Where the power cable enters a servo motor, a small hood covers the opening, holds the cable gland and keeps water out to IP65. It sits on a flat anodised face; from the hood's centre, measured along the motor, a 13 × 18 mm window is centred at −5.5 mm and an earth lug on an M4 screw at +7.5 mm, standing 6.5 mm high. Two M3 threads lie 16 mm either side of centre, across the motor. The nitrile gasket is 1.5 mm thick and 29.4 × 25 mm outside, with its long side along the motor. The gland has an M12 × 1.5 thread 8 mm long and a 19 mm collar, and points straight out. The face is 42 mm wide and ends 18.5 mm from centre on one side; the hood may stand 30 mm high. Being metal, it must be earthed. A year's run is 6,000.

A thin box with a round neck and a foot comes out of one die in A380, with draft everywhere. It is painted, and then the gasket's bed, the neck and the screw seats are machined.

The foot measures 32.5 × 40 mm. Its bed is 1.2 mm deep, so the 1.5 mm gasket is squeezed by 20 % while the foot round it rests on the motor's face. The squeeze then does not depend on how hard the screws are driven. The screws sit outside the gasket.

Paint and anodising would insulate the hood. Spot faces 6.5 mm across cut through the paint under the screw heads, and the screws carry the earth, which needs bare threads in the motor's face.

Inside, 2.5 mm walls leave 25 × 20 mm at the foot and 8.5 mm of height, which clears the lug by 2 mm. The neck is 19 mm across to match the gland's collar and ends at 18 mm. Its 9.5 mm of thread takes the gland's full 8 mm.

The part in build123d (millimetres):

```python
"""Outlet hood."""

from math import radians, tan
from build123d import *

DRAFT = 1.5
CORE_DRAFT = 3
STOCK = 0.5
CAST_R, SMALL_R = 1, 0.6
EDGE_BREAK = 0.3
TAP_DRILL = {3: 2.5, 4: 3.3, 5: 4.2, 12: 10.5}
CLEARANCE = {2.5: 2.7, 3: 3.4, 4: 4.5, 5: 5.5}
NECK_D, NECK_END = 19, 18
HOOD_W, HOOD_L, HOOD_H, HOOD_R, HOOD_WALL = 30, 25, 11, 4, 2.5
HOOD_FOOT_W, HOOD_FOOT_L, HOOD_FOOT_T, HOOD_SCREWS = 32.5, 40, 4.5, 32
HOOD_SPOT_D = 6.5
HOOD_GRIP = 4.2
GASKET_W, GASKET_L, GASKET_R, GASKET_PLAY = 29.4, 25, 3, 0.4
GASKET_FITTED = 1.2
GLAND_THREAD = 12
BOTTOM = (Align.CENTER, Align.CENTER, Align.MIN)


def lean(depth, angle=DRAFT):
    return abs(depth) * tan(radians(angle))


def drafted(outline, start, end, angle=DRAFT):
    """Prism of an outline at the height start, which narrows toward the height end."""
    neutral = Plane((0, 0, start), z_dir=(0, 0, end - start))
    with BuildPart() as prism:
        extrude(outline.moved(Pos(Z=start)), amount=end - start, dir=(0, 0, 1))
        draft(prism.faces().filter_by(Plane.XY, reverse=True), neutral, angle)
    return prism.part


def edges_at(part, z):
    return part.edges().filter_by(lambda e: all(abs((e @ t).Z - z) < 1e-4 for t in (0, 0.4, 1)))


def root_at(part, z, radius):
    """The round edge about Z at that height which is nearest to that radius."""
    return min(edges_at(part, z).filter_by(GeomType.CIRCLE), key=lambda e: abs(e.radius - radius))


HOOD_POINTS = [(0, HOOD_SCREWS / 2), (0, -HOOD_SCREWS / 2)]


def outlet_hood_casting():
    with BuildSketch() as foot:
        RectangleRounded(HOOD_FOOT_W, HOOD_FOOT_L, HOOD_R)
    with BuildSketch() as box:
        RectangleRounded(HOOD_W, HOOD_L, HOOD_R)
    with BuildSketch() as room:
        RectangleRounded(HOOD_W - 2 * HOOD_WALL, HOOD_L - 2 * HOOD_WALL, HOOD_R / 2)
    with BuildPart() as casting:
        add(drafted(box.sketch, HOOD_FOOT_T, HOOD_H))
        fillet(edges_at(casting, HOOD_H), CAST_R)
        add(drafted(foot.sketch, 0, HOOD_FOOT_T))
        fillet(casting.faces().filter_by(Plane.XY).sort_by(Axis.Z)[1].inner_wires().edges(), SMALL_R)
        neck = NECK_END + STOCK - HOOD_H
        with Locations((0, 0, HOOD_H)):
            Cone(NECK_D / 2 + lean(neck, 1), NECK_D / 2, neck, align=BOTTOM)
        fillet(root_at(casting, HOOD_H, NECK_D / 2), SMALL_R)
        add(drafted(room.sketch, 0, HOOD_H - HOOD_WALL, CORE_DRAFT), mode=Mode.SUBTRACT)
        fillet(edges_at(casting, HOOD_H - HOOD_WALL), CAST_R)
        with Locations((0, 0, HOOD_H - HOOD_WALL)):
            mouth = TAP_DRILL[GLAND_THREAD] / 2 - EDGE_BREAK
            Cone(mouth, mouth - lean(neck + HOOD_WALL, 2), neck + HOOD_WALL, align=BOTTOM, mode=Mode.SUBTRACT)
    return casting.part


with BuildPart() as hood:
    add(outlet_hood_casting())
    split(bisect_by=Plane.XY.offset(NECK_END), keep=Keep.BOTTOM)
    with Locations((0, 0, NECK_END)):
        CounterSinkHole(GLAND_THREAD / 2, GLAND_THREAD / 2 + EDGE_BREAK, counter_sink_angle=90)
    # bed of the gasket; the foot round it bears on the housing
    with BuildSketch():
        RectangleRounded(GASKET_W + GASKET_PLAY, GASKET_L + GASKET_PLAY, GASKET_R)
    extrude(amount=GASKET_FITTED, mode=Mode.SUBTRACT)
    # spot faces, cut through the paint, earth the hood through its screws
    with Locations([(*p, HOOD_FOOT_T) for p in HOOD_POINTS]):
        CounterBoreHole(CLEARANCE[3] / 2, HOOD_SPOT_D / 2, HOOD_FOOT_T - HOOD_GRIP)

result = hood.part
```
